- Needed: the sealing ring between a floating valve ball and its port, 12,000 a year. Four stand round the ball at 90° to each other, and none may touch the next.
- Ball: polished stainless steel, 110 mm across, with a 64 mm bore that must stay clear.
- Pocket: 82 mm across, its floor 50 mm from the ball's centre and its rim at 43 mm.
- An FKM O-ring of 78 × 2 mm lies between seat and pocket floor. It should be squeezed to 1.6 mm and keep the seat on the ball without line pressure.
- Load: 40 bar pushes the ball onto the shut port's seat with 15.4 kN.
- Motion: the ball turns 90° under that load, 50,000 times. The drive is small, so friction must be low.
- Water, oil or compressed air, 0 to 100 °C, with no lubricant.

Low friction without grease decides the material: PTFE, in a filled grade (PPL), turned as a plain ring 81.9 mm across with a 64 mm bore.

The face is cut to the ball's own 55 mm radius and touches it between 64 and 76.5 mm across. Seen along the port that is 1,385 mm², so 15.4 kN gives 11 MPa. At 100 °C unfilled PTFE would creep too fast under that, hence the filler. A narrower band would carry more and creep faster.

A rebate at the back outer corner holds the O-ring, with 1.6 mm left for its 2 mm cord. The ring's back stops 0.15 mm short of the pocket floor. At low pressure the O-ring therefore holds the seat on the ball. Under full load the seat backs onto the metal, and the O-ring is squeezed no further.

The front outer corner has a 2.2 mm chamfer, which leaves 1.1 mm to the next seat. With square corners the two would overlap.

The part in build123d (millimetres):

```python
"""Seat. The O-ring in its rebate presses it on the ball; under line pressure it backs on to the pocket's floor."""

from build123d import *

BORE = 64
BALL_D = 110
SEAT_D = 82
SEAT_FRONT = 39.5
SEAT_BACK = 50
SEAT_CHAMFER = 2.2
SEAT_FLOAT = 0.15
SEAT_SEAL_W = 2.6
SEAT_SEAL_ROOM = 1.6
CUT = Mode.SUBTRACT


def figure(points):
    """A face through corners (u, v) or (u, v, radius)."""
    with BuildSketch() as s:
        with BuildLine():
            Polyline([p[:2] for p in points], close=True)
        make_face()
        for r in {p[2] for p in points if len(p) == 3}:
            fillet([s.vertices().sort_by_distance((*p[:2], 0))[0] for p in points if p[2:] == (r,)], r)
    face = s.face()
    return face if face.normal_at().Z > 0 else -face


def turned(points, plane=Plane.XY, mode=Mode.ADD):
    """Feature: a half section (r, z) revolved about the plane's z."""
    section = Plane(plane.origin, plane.x_dir, -plane.y_dir).location * figure(points)
    revolve(section, Axis(plane.origin, plane.z_dir), mode=mode)


def groove(floor_d, z0, width, plane=Plane.XY):
    turned([(floor_d / 2, z0), (floor_d / 2 + 6, z0), (floor_d / 2 + 6, z0 + width), (floor_d / 2, z0 + width)], plane, CUT)


SEAT_R = SEAT_D / 2 - 0.05
SEAT_REBATE = (SEAT_D - 2 * SEAT_SEAL_W, SEAT_BACK - SEAT_SEAL_ROOM, 3)

with BuildPart() as p:
    turned([(BORE / 2, SEAT_FRONT), (SEAT_R - SEAT_CHAMFER, SEAT_FRONT), (SEAT_R, SEAT_FRONT + SEAT_CHAMFER), (SEAT_R, SEAT_BACK - SEAT_FLOAT), (BORE / 2, SEAT_BACK - SEAT_FLOAT)])
    groove(*SEAT_REBATE)
    Sphere(BALL_D / 2, mode=CUT)

result = p.part
```
